Two uprights hold a 32 g electrode stack above the base of an ion source that slides into a 36 mm mouth. Heights run from the base's air face: each upright stands at 2.7 mm in a seat 8.15 mm wide, 0.9 mm deep, with its back flat 16.5 mm from the axis, and at the top it carries a plate 1.52 mm thick, underside at 39.2 mm, whose edge also lies at 16.5 mm and has a tongue 3 mm wide and 0.5 mm long. A 30 g knock puts 9.5 N sideways on the pair, square to the seats' backs; a 410 V electrode reaches 15.45 mm from the axis and needs 1 mm of vacuum to these earthed parts, gas must reach the stack freely, and 1,200 are needed a year.

Gas has to get in, so the uprights are flat strips with the sides left open. They are laser cut from 304L sheet, which needs no press tool at this volume and welds to base and plate.

Each strip is 8 mm wide to fill its seat and 38.0 mm long, ending level with the plate's top. A notch 3.15 mm wide and 1.52 mm deep takes the tongue, so the plate's height is set before welding.

Thickness is squeezed from both sides. At 0.91 mm the outer corners lie 17.86 mm from the axis, inside the mouth's 18 mm; 1.2 mm sheet would reach 18.15 mm and jam. Held at both ends over 35.6 mm, each strip sees 4.75 x 17.8 = 85 N·mm, or 77 MPa in its full width. Beside the notch only 4.85 mm is left, giving 127 MPa. That is under the 170 MPa yield but above 0.6 of it, so the knock is to be tested.

A bevel on the outer top edge, 1 mm high and 0.6 mm deep, leads the strip into the mouth.

CAD program (build123d, mm):

```python
"""Side strip, drawn lying flat: Y runs up from its foot, Z outward from its inner face.

Stands in a seat of the base's rim; the tongue of the plate (the carrier) rests in its notch, and its bevel leads it into the mouth.
STRIP_Z and CARRIER_Z count from a point 14.2 (POST_L) below the base's air face.
"""

from build123d import *

SLOT_PLAY = 0.15
POST_L = 14.2
FLANGE_T = 1.8
RIM_H = 1.8
HEADER_H = FLANGE_T + RIM_H
CARRIER_T = 1.52
TONGUE_W = 3
STRIP_W = 8
STRIP_SEAT = 0.9
STRIP_LEAD_IN = (1, 0.6)
STRIP_T = 0.91
STRIP_Z = POST_L + HEADER_H - STRIP_SEAT
CARRIER_Z = 53.4
LOWER_Z = CARRIER_Z + CARRIER_T
STRIP_L = LOWER_Z - STRIP_Z
ON_BASE = (Align.CENTER, Align.CENTER, Align.MIN)

with BuildPart() as strip:
    with BuildSketch():
        Rectangle(STRIP_W, STRIP_L, align=(Align.CENTER, Align.MIN))
    extrude(amount=STRIP_T)
    outside = strip.faces().sort_by(Axis.Z)[-1]
    chamfer(outside.edges().sort_by(Axis.Y)[-1], *STRIP_LEAD_IN, reference=outside)
    with Locations((0, STRIP_L)):
        Box(TONGUE_W + SLOT_PLAY, 2 * CARRIER_T, STRIP_T, align=ON_BASE, mode=Mode.SUBTRACT)

result = strip.part
```
